Couples a lift-off centrifuge rotor to its motor. Heights in mm from the motor's mounting face.

- Shaft 2.3, flat 0.85 from the centre, end at 12; knurled for pressing.
- Rotor bore: 15° taper from 19.4 across at 18 to 17 at 22.5; a ledge 17 across at 23, facing up; 20.3 above it. Below the taper the bore is 22, with six pointed keys 2.4 wide, inward to radius 9.9, tips at 11.7.
- The rotor drops on at any angle, snaps down and stays down at 6,000 rpm. Torque up to 33 N mm, when braking.
- A push button above frees it: travel 2.8, inner cone from radius 7.65 at 27.7 to 4.7 at 31.2. Its sleeve is 6 inside and 8.4 outside at the top, 6.3 and 8 at its foot, which lies at 13.2; cross pin 1.5 x 8 at 15.5; return spring 3.5 across.
- Below 5.6 it turns inside a chimney of 7.4 bore.
- Wet with soap or ethanol. 30,000 a year.

The rotor must be centred, driven and held, so each task gets its own feature. A 15° taper centres. Eight pointed splines on a 30° grid, with gaps, guide the keys into any of twelve seats. Two spring catches hold.

Each catch is 1.55 mm thick at its root. It is a slice of a ring, 4.6 mm wide, so its inner corners lie 1.06 mm from the section's centroid, more than half the thickness. To pass the ledge, its barb bends in 1.15 mm at 14.75 mm above the root: strain 3 x 1.06 x 1.15 / 14.75² = 1.7%. A full push of the button raises this to 1.9%. Acetal suits it, being springy and slippery.

The barb begins with a 45° wedge, pressed in by 0.3 mm, that draws the rotor onto the taper. A flat of 0.6 mm behind the wedge stops it working loose.

A central post guides the button and houses its spring. Two ribs brace the wall, which the catches' gaps split in half.

It is injection moulded. Windows in the floor let the core reach under the barbs; slides are needed only for the cross hole.

The model, in CadQuery:

```python
"""Hub. The motor's mounting face lies at z = 54."""

import math
import cadquery as cq

WALL = 2
DRAFT = 1
RIB_DRAFT = 0.6
PIN_TIGHT = 0.02  # pins and motor shaft hold by knurls or grooves that stand 0.15 over this, and are drawn plain
MOTOR_Z = 54
SHAFT_D, SHAFT_L, SHAFT_FLAT = 2.3, 12, 0.85
LEDGE_R, LEDGE_Z, TAPER_TOP, TAPER_FOOT, TAPER_ANGLE = 8.5, 77, 76.5, 72, 15
TOOTH_W = 2.4
TOOTH_POINT = 2
SPLINE_TIP = 71
SPLINES = (30, 60, 120, 150)
CATCH_W = 4.6
CATCH_TOP = 82
CATCH_PRELOAD = 0.3
WEDGE = 0.55
BARB_R, BARB_Z = LEDGE_R + WEDGE + 0.6, LEDGE_Z + WEDGE - CATCH_PRELOAD
HUB_FOOT, HUB_FLOOR, HUB_R, HUB_INSIDE, HUB_GAP = 57, 62.5, 10.9, 7.2, 7
HUB_UNDER = HUB_FLOOR - WALL
BRACE_X, BRACE_T, BRACE_H = 4.9, 1.1, 4
CATCH_PROFILE = [(6.45, HUB_UNDER), (8, HUB_UNDER), (8.15, BARB_Z - WEDGE), (LEDGE_R, BARB_Z - WEDGE), (LEDGE_R + WEDGE, BARB_Z),
                 (BARB_R, BARB_Z), (BARB_R, BARB_Z + 0.5), (7.3, CATCH_TOP), (6.65, CATCH_TOP)]
CAM_TOP = (4.7, 85.2)
RELEASE_TRAVEL = 2.8
POST_R, POST_TOP = 2.9, CAM_TOP[1] - RELEASE_TRAVEL
SLEEVE_R = 4
CROSS_PIN, CROSS_PIN_Z, PUNCH_D, SPRING_Z = (1.5, 8), 69.5, 3, 72.5
RELEASE_SPRING = dict(wire=0.4, outer=3.5, active_coils=13, free_length=16, fitted_length=CAM_TOP[1] - SPRING_Z)


def wedge(x0, x1, z0, half0, z1, half1):
    """A bar along x whose half width changes with its height."""
    return (
        cq.Workplane("YZ", origin=(x0, 0, 0))
        .polyline([(-half0, z0), (half0, z0), (half1, z1), (-half1, z1)])
        .close()
        .extrude(x1 - x0)
    )


def turned(profile):
    """A profile of (radius, height) points, revolved about z."""
    return cq.Workplane("XZ").polyline(profile).close().revolve(360, (0, 0, 0), (0, 1, 0))


def slope(height, angle=DRAFT):
    return height * math.tan(math.radians(angle))


def shaft_section(z, tight=0):
    r, flat = (SHAFT_D - tight) / 2, SHAFT_FLAT - tight / 2
    x = math.sqrt(r**2 - flat**2)
    return cq.Workplane("XY", origin=(0, 0, z)).moveTo(-x, flat).threePointArc((0, -r), (x, flat)).close()


def taper(z):
    """The point at this height on the taper that hub and rotor share."""
    return LEDGE_R + slope(TAPER_TOP - z, TAPER_ANGLE), z


def tooth(root, tip):
    """A drive tooth along x: upright flanks from its root, then a point."""
    half, shoulder = TOOTH_W / 2, tip - TOOTH_POINT
    wide = half + slope(shoulder - root, RIB_DRAFT)
    return (
        cq.Workplane("YZ", origin=(LEDGE_R + 0.8, 0, 0))
        .polyline([(-wide, root), (wide, root), (half, shoulder), (0, tip), (-half, shoulder)])
        .close()
        .extrude(2)
    )


def catch_window():
    """The way under each barb, out through the hub's floor."""
    return wedge(-15, 15, HUB_FOOT, CATCH_W / 2 + 0.4, BARB_Z, CATCH_W / 2 + 0.1).cut(
        turned([(0, HUB_FOOT), (CATCH_PROFILE[1][0], HUB_FOOT), *CATCH_PROFILE[1:5], (0, BARB_Z)])
    )


def pin_way():
    """The cross pin's hole in the post, and the punch's way to it through the wall."""
    plane = cq.Workplane("XZ", origin=(0, 0, CROSS_PIN_Z))
    way = plane.circle((CROSS_PIN[0] - PIN_TIGHT) / 2).extrude(SLEEVE_R, both=True)
    for side in (1, -1):
        way = way.union(plane.workplane(offset=side * SLEEVE_R).circle(PUNCH_D / 2).extrude(side * 36))
    return way


def make_hub():
    top, wall_r = TAPER_TOP - 0.3, taper(TAPER_FOOT)[0]

    catches = turned(CATCH_PROFILE).intersect(
        wedge(-10, 10, HUB_UNDER, CATCH_W / 2, CATCH_TOP, CATCH_W / 2 - 0.25)
    )

    spline_limit = turned([(0, HUB_FLOOR), (HUB_R + 0.05, HUB_FLOOR), (HUB_R - 0.02, SPLINE_TIP - TOOTH_POINT),
                           (HUB_R - 0.5, TAPER_FOOT), (0, TAPER_FOOT)])
    spline = tooth(HUB_FLOOR, SPLINE_TIP).intersect(spline_limit)

    hub = turned([(0, HUB_FOOT), (POST_R, HUB_FOOT), (POST_R + 0.1, HUB_UNDER), (HUB_R + 0.3, HUB_UNDER), (HUB_R + 0.3, HUB_FLOOR), (wall_r + 0.1, HUB_FLOOR),
                  taper(TAPER_FOOT), taper(top), (HUB_INSIDE + 0.2, top), (HUB_INSIDE, HUB_FLOOR), (0, HUB_FLOOR)])
    hub = hub.cut(wedge(-15, 15, HUB_FLOOR, HUB_GAP / 2 - 0.15, top, HUB_GAP / 2))  # the catches stand in two gaps in the wall
    hub = hub.cut(catch_window())
    hub = hub.union(catches)
    for a in SPLINES:
        for half_turn in (0, 180):
            hub = hub.union(spline.rotate((0, 0, 0), (0, 0, 1), a + half_turn))

    # two ribs brace the wall's halves against the taper's squeeze
    braces = (
        cq.Workplane("XY", origin=(0, 0, HUB_FLOOR))
        .pushPoints([(-BRACE_X, 0), (BRACE_X, 0)])
        .rect(BRACE_T, 2 * HUB_INSIDE)
        .extrude(BRACE_H, taper=DRAFT)
    )
    hub = hub.union(braces)

    # the post guides the button and houses its spring
    post_foot_r = POST_R + slope(POST_TOP - HUB_FLOOR, RIB_DRAFT)
    hub = hub.union(turned([(0, HUB_FLOOR), (post_foot_r, HUB_FLOOR), (POST_R, POST_TOP), (0, POST_TOP)]))
    spring_r = RELEASE_SPRING["outer"] / 2
    hub = hub.cut(turned([(0, SPRING_Z), (spring_r + 0.15, SPRING_Z), (spring_r + 0.25, POST_TOP), (0, POST_TOP)]))

    hub = hub.cut(shaft_section(HUB_FOOT, PIN_TIGHT).extrude(MOTOR_Z + SHAFT_L - HUB_FOOT))
    # lead-in for the shaft
    hub = hub.cut(turned([(0, HUB_FOOT), (SHAFT_D / 2 + 0.3, HUB_FOOT), (SHAFT_FLAT - 0.1, HUB_FOOT + 1), (0, HUB_FOOT + 1)]))
    return hub.cut(pin_way())


result = make_hub()
```
